This shell covers a quadcopter's electronics and helps hold its four arms. 150 a year. Datum: centre line and arm-axis height; x across, y aft, z up, mm.

- Arm roots on the diagonals: bonding land 36 diameter, from 155.5 to 163.5 out; body 31 behind it.
- Each land takes 370 N vertically.
- Deck top at z 17; M3 bolts from below at radii 99 and 112 on each diagonal.
- Floor top at z −15, 2 thick. Each leg pushes it up with 530 N near x ±93, y −26 to 26.
- Flush hatch, 1.5 thick, corners (±78, ±45), (±47, ±96), top at z 41, on a 0.7 seal. M2 screws: (±55, ±66), (0, ±87.5), (±69.5, 0).
- Antenna mast at y 110, leaning 29° aft: M12 thread with a flat, 19 foot, nut below.
- M12 button in the rear wall, z 2.
- Outdoor use, drizzle.

The arms' loads ask for a stiff shell, so I mould it in glass-filled nylon, in one piece. Walls are 1.6 mm with 1° of draft.

Slides form the four stubs. Their bores start at 36.4 mm and taper 0.6°, which leaves 0.2 to 0.4 mm on the diameter for adhesive over the land. The outside blends are only R2, which leaves about 3 mm of plastic, close to the stub's own 2.5 mm. At R8 it would be 4 to 6 mm thick, against walls of 1.6 mm, and would sink. The first moulding's stubs must be loaded to 370 N.

Bolt bosses run from the deck to the roof. They are cored, so they don't form thick lumps, and take melted-in inserts. Three 1 mm ribs on each side bear on the floor outboard of the legs: 530 N over about 15 mm² is 35 MPa.

The roof slopes 29°, so the mast stands square on it, on a flat 2 mm pad keyed to its flat. A 5 mm ledge carries the hatch seal and widens round each screw, where a small gusset ties the boss to it. Just outside the hatch a solid roof rim would be up to 3.8 mm thick, and would sink too, so it is cored from below, to leave 1.6 to 2 mm. Beside the four inner bolt bosses the wall between core and hatch thins to about 1 mm, which lets 0.6 mm of the mould's steel pass between. The gussets end short of the core, or they would trap it. The button's hole is drilled afterwards, which saves another slide.

The model, in CadQuery:

```python
"""Shell."""

import math
import cadquery as cq


def sin(angle):
    return math.sin(math.radians(angle))


def cos(angle):
    return math.cos(math.radians(angle))


def tan(angle):
    return math.tan(math.radians(angle))


def polar(radius, *angles):
    return [(radius * cos(a), radius * sin(a)) for a in angles]


def mirrored(*quarter):
    """A quarter's points, repeated anticlockwise in all four quarters."""
    half = [*quarter, *((-x, y) for x, y in reversed(quarter))]
    return [*half, *((-x, -y) for x, y in half)]


ARM_Z = 390
ARM_ANGLES = (45, 135, 225, 315)
THICK, THIN = 2, 1.5
SHELL_PLAN = mirrored((98, 34), (108, 60), (65, 134), (35, 120))
SHELL_BOTTOM, SHELL_TOP, SHELL_STOCK = -22, 41, -40  # walls and blends are drawn on past the rim, and cut off there
SHELL_WALL, DRAFT, BORE_DRAFT = 1.6, 1, 0.6
LOBE_R, RECESS_R, EAVES_R, HIP_R, CROWN_R = 16, 26, 9, 30, 7
FLARE_R = 2  # a fuller blend at the stubs would sink
ROOF_SLOPE, ROOF_RIM = 29, 3.5
HATCH_PLAN = mirrored((78, 45), (47, 96))
HATCH_CORNER_R, HATCH_PLAY = 5, 0.3
HATCH_SCREWS = [(55, 66), (0, 87.5), (-55, 66), (-69.5, 0), (-55, -66), (0, -87.5), (55, -66), (69.5, 0)]  # one at each side of the hatch
LEDGE_W, LEDGE_T, HATCH_LUG_D, HATCH_BOSS_D, HATCH_BOSS_H = 5, 1.6, 11, 6.5, 5.8
HATCH_INSERT_D, HATCH_INSERT_DEPTH, GUSSET_W, GUSSET_L = 3, 4.5, 1.2, 10  # a gusset ties each boss to the ledge, and ends short of the rim's core
GASKET_SQUEEZED = 0.7
LEDGE_Z = SHELL_TOP - THIN - GASKET_SQUEEZED
STUB_D, STUB_END = 40, 163.5
STUB_BORE, STUB_L = 36.4, 47
FRAME_BOLT_R = (99, 112)
BOLT_BOSS_D, BOLT_INSERT_D, BOLT_INSERT_DEPTH, BOLT_CORE_D = 8, 4, 7.5, 3.6  # cored up to the roof
RIM_CORE_D = 9.6  # round the inner bolt bosses, so that the rim's core passes between them and the hatch
RIB_X, RIB_Y, RIB_T, RIB_ROOT_R = 91, (-26, 0, 26), 1, 0.8  # the floor bears on them over the legs
ARMING_Z = 2
ARMING_HOLE = 12.3
FRAME_GAP = 30
PLATE_CORNER_R = 3
MAST_Y = 110
MAST_PAD_D, MAST_PAD_H, MAST_PAD_T, MAST_NUT_SEAT_D = 20, 0.8, 2, 17  # foot and nut bear on flat seats
MAST_Z = ARM_Z + SHELL_TOP + MAST_PAD_H - (MAST_Y - HATCH_PLAN[1][1] - ROOF_RIM) * tan(ROOF_SLOPE)
MAST_THREAD = 12
MAST_FLAT = 5.2  # keys the mast in the roof


def corner(face, x, y):
    return min(face.Vertices(), key=lambda v: math.dist((v.X, v.Y), (x, y)))


def grown(points, by):
    """The corners of an anticlockwise outline whose sides have moved out."""
    out = []
    for a, b, c in zip([points[-1], *points], points, [*points[1:], points[0]]):
        n, m = (cq.Vector(q[1] - p[1], p[0] - q[0], 0).normalized() for p, q in ((a, b), (b, c)))
        p = cq.Vector(b[0], b[1], 0) + (n + m) * (by / (1 + n.dot(m)))
        out.append((p.x, p.y))
    return out


def outline(points, by, radius, z, height):
    """A prism on the grown outline, with its corners rounded."""
    return (
        cq.Workplane("XY", origin=(0, 0, z))
        .polyline(grown(points, by)).close()
        .extrude(height)
        .edges("|Z").fillet(radius)
    )


def shell_plan(by, z=0):
    """Four round lobes, with a recess between each two."""
    corners = grown(SHELL_PLAN, by)
    plan = cq.Face.makeFromWires(cq.Wire.makePolygon([cq.Vector(x, y, z) for x, y in corners], close=True))
    for places, radius in ((corners[1::4] + corners[2::4], LOBE_R + by), (corners[0::4] + corners[3::4], RECESS_R - by)):
        plan = plan.fillet2D(radius, [corner(plan, x, y) for x, y in places])
    return plan.outerWire()


def shell_form(inset):
    """Drafted walls under a hipped roof, with corners, hips and eaves rounded; an inset gives the inner face."""
    top = SHELL_TOP - inset / cos(ROOF_SLOPE)
    drop = SHELL_TOP - SHELL_STOCK + 1
    roof = (
        cq.Workplane("XY", origin=(0, 0, top - drop))
        .polyline(grown(HATCH_PLAN, ROOF_RIM + drop / tan(ROOF_SLOPE))).close()
        .workplane(offset=drop)
        .polyline(grown(HATCH_PLAN, ROOF_RIM)).close()
        .loft(ruled=True)
        .edges("not #Z").fillet(HIP_R - inset)
    )
    return (
        cq.Workplane("XY")
        .add(shell_plan(-SHELL_STOCK * tan(DRAFT) - inset, SHELL_STOCK)).toPending()
        .extrude(drop, taper=DRAFT)
        .intersect(roof)
        .faces().filter(lambda f: abs(f.normalAt().z) < 0.1)
        .edges().filter(lambda e: e.BoundingBox().zmin > 0)
        .fillet(EAVES_R - inset)
    )


STUB_ENDS = [
    cq.Location(cq.Vector(0, 0, 0), cq.Vector(0, 0, 1), a) * cq.Location(cq.Vector(STUB_END, 0, 0), cq.Vector(0, 1, 0), 90)
    for a in ARM_ANGLES
]
FRAME_BOLTS = [p for a in ARM_ANGLES for r in FRAME_BOLT_R for p in polar(r, a)]
HATCH_LUGS = [
    cq.Plane((x, y, 0), (b[1] - a[1], a[0] - b[0], 0), (0, 0, 1))
    for (x, y), a, b in zip(HATCH_SCREWS, HATCH_PLAN, [*HATCH_PLAN[1:], HATCH_PLAN[0]])
]  # x points at the hatch's edge
ON_ROOF = cq.Plane((0, MAST_Y, MAST_Z - ARM_Z), (1, 0, 0), (0, sin(ROOF_SLOPE), cos(ROOF_SLOPE)))
ON_REAR_WALL = cq.Plane((0, SHELL_PLAN[3][1] - ARMING_Z * tan(DRAFT), ARMING_Z), (1, 0, 0), (0, cos(DRAFT), sin(DRAFT)))


def hatchway(ledge, z, height):
    """The opening inside a ledge of that width, which runs out into a broad lug round each screw."""
    opening = cq.Workplane("XY", origin=(0, 0, z)).polyline(grown(HATCH_PLAN, -ledge)).close().extrude(height)
    for lug in HATCH_LUGS:
        opening = opening.cut(
            cq.Workplane(lug).workplane(offset=z)
            .center(HATCH_LUG_D / 2, 0)
            .slot2D(2 * HATCH_LUG_D, HATCH_LUG_D)
            .extrude(height)
        )
    return (
        opening.edges("|Z")
        .filter(lambda e: min(math.dist((e.Center().x, e.Center().y), p) for p in HATCH_SCREWS) > HATCH_LUG_D / 2 + 0.1)
        .fillet(PLATE_CORNER_R)
    )


def mast_seat(diameter, offset, depth):
    """Round on the roof's slope, and drawn straight down."""
    rim = cq.Wire.makeCircle(diameter / 2, ON_ROOF.toWorldCoords((0, 0, offset)), ON_ROOF.zDir)
    return cq.Solid.extrudeLinear(rim, [], cq.Vector(0, 0, -depth))


def at_stub_root(edge):
    """Whether an edge runs round a stub, where it meets the lobe."""
    points = (edge.startPoint(), edge.positionAt(0.5), edge.endPoint())
    radii = [math.hypot((abs(p.x) - abs(p.y)) / math.sqrt(2), p.z) for p in points]
    return all(STUB_D / 2 + 0.1 < r < STUB_D / 2 + 0.5 for r in radii)


def shell_skin():
    """The outside: the four stubs blend into the lobes, and the hatch lies in a recess."""
    skin = shell_form(0).faces(">Z").edges().fillet(CROWN_R)
    stub = cq.Solid.makeCone(STUB_D / 2 + STUB_L * tan(BORE_DRAFT), STUB_D / 2, STUB_L, cq.Vector(0, 0, -STUB_L))
    for end in STUB_ENDS:
        skin = skin.union(stub.moved(end))
    skin = skin.edges().filter(at_stub_root).fillet(FLARE_R)
    return (
        skin.intersect(
            cq.Workplane("XY", origin=(0, 0, SHELL_BOTTOM))
            .box(2 * STUB_END + 2, 2 * STUB_END + 2, SHELL_TOP - SHELL_BOTTOM + 1, centered=(True, True, False))
        )
        .union(mast_seat(MAST_PAD_D, 0, 3 * MAST_PAD_T))
        .cut(outline(HATCH_PLAN, HATCH_PLAY, HATCH_CORNER_R, LEDGE_Z, 2 * THICK))
        .union(
            cq.Workplane("XY", origin=(0, 0, LEDGE_Z))
            .pushPoints(HATCH_SCREWS).circle(HATCH_BOSS_D / 2).extrude(GASKET_SQUEEZED)
        )
        .cut(
            cq.Workplane("XY", origin=(0, 0, SHELL_TOP - THIN))
            .pushPoints(HATCH_SCREWS).circle(HATCH_INSERT_D / 2).extrude(-HATCH_INSERT_DEPTH)
        )
    )


def shell_room():
    """The inside, up through the hatchway, round its bosses and ribs."""
    floor_top, under = -FRAME_GAP / 2, LEDGE_Z - LEDGE_T
    foot = SHELL_TOP - THIN - HATCH_BOSS_H
    boss = (
        cq.Workplane("XZ")
        .polyline([
            (BOLT_INSERT_D / 2, 0),
            (BOLT_BOSS_D / 2, 0),
            (BOLT_BOSS_D / 2 + SHELL_TOP * tan(BORE_DRAFT), SHELL_TOP),
            (BOLT_CORE_D / 2 - SHELL_TOP * tan(BORE_DRAFT), SHELL_TOP),
            (BOLT_CORE_D / 2 - BOLT_INSERT_DEPTH * tan(BORE_DRAFT), BOLT_INSERT_DEPTH),
            (BOLT_INSERT_D / 2, BOLT_INSERT_DEPTH),
        ])
        .close()
        .revolve(360, (0, 0, 0), (0, 1, 0))
    )
    # the ledge and the wall beside the hatch; outside them the roof's rim is cored
    rim = outline(HATCH_PLAN, HATCH_PLAY + SHELL_WALL, HATCH_CORNER_R + SHELL_WALL, under, SHELL_TOP - under).cut(
        cq.Workplane("XY", origin=(0, 0, under))
        .pushPoints(FRAME_BOLTS).circle(RIM_CORE_D / 2).extrude(SHELL_TOP - under)
    )
    room = (
        shell_form(SHELL_WALL)
        .cut(rim)
        .union(hatchway(LEDGE_W, under, LEDGE_T))
        .union(mast_seat(MAST_NUT_SEAT_D, -MAST_PAD_T, 4 * MAST_PAD_T))
    )
    for x, y in FRAME_BOLTS:
        room = room.cut(boss.translate((x, y, FRAME_GAP / 2 + THICK)))

    rib_l, rib_h = 2 * (SHELL_PLAN[0][0] - RIB_X), SHELL_TOP - floor_top
    spread = 2 * rib_h * tan(BORE_DRAFT)
    for x, y in [(s * SHELL_PLAN[0][0], y) for s in (1, -1) for y in RIB_Y]:
        room = room.cut(
            cq.Workplane("XY", origin=(x, y, floor_top))
            .rect(rib_l, RIB_T)
            .workplane(offset=rib_h)
            .rect(rib_l + spread, RIB_T + spread)
            .loft(ruled=True)
        )

    def at_rib_root(edge):
        """Whether a rib meets the wall or the roof there."""
        c = edge.Center()
        beside = abs(c.x) > RIB_X - 1 and min(abs(c.y - y) for y in RIB_Y) < 1.1 * RIB_T
        return beside and c.z > floor_top + 1 and (abs(c.x) > RIB_X + 1 or c.z > 30)

    room = room.edges().filter(at_rib_root).fillet(RIB_ROOT_R)
    for x, y in HATCH_SCREWS:
        room = room.cut(
            cq.Solid.makeCone(HATCH_BOSS_D / 2 - (under - foot) * tan(DRAFT), HATCH_BOSS_D / 2, under - foot, cq.Vector(x, y, foot))
        )
    for lug in HATCH_LUGS:
        room = room.cut(
            cq.Workplane(lug)
            .transformed(rotate=(90, 0, 0), offset=(0, 0, under))
            .polyline([(HATCH_INSERT_D / 2, 0), (HATCH_INSERT_D / 2, foot - under), (GUSSET_L, 0)]).close()
            .extrude(GUSSET_W / 2, both=True)
        )
    return room


def stub_bore():
    """It runs in from the stub's end, on z = 0."""
    return cq.Solid.makeCone(STUB_BORE / 2 - STUB_L * tan(BORE_DRAFT), STUB_BORE / 2, STUB_L, cq.Vector(0, 0, -STUB_L))


def mast_hole():
    radius, flat = MAST_THREAD / 2 + 0.15, MAST_FLAT + 0.1
    half = math.sqrt(radius**2 - flat**2)
    return (
        cq.Workplane(ON_ROOF)
        .moveTo(flat, half)
        .threePointArc((-radius, 0), (flat, -half))
        .close()
        .extrude(-MAST_PAD_T)
    )


shell = shell_skin().cut(shell_room()).cut(mast_hole())
for end in STUB_ENDS:
    shell = shell.cut(stub_bore().moved(end))
shell = shell.cut(cq.Workplane(ON_REAR_WALL).circle(ARMING_HOLE / 2).extrude(1.5 * SHELL_WALL, both=True))

# the piece lies as in its mould, with its stubs along x and y
result = shell.rotate((0, 0, 0), (0, 0, 1), -ARM_ANGLES[0])
```
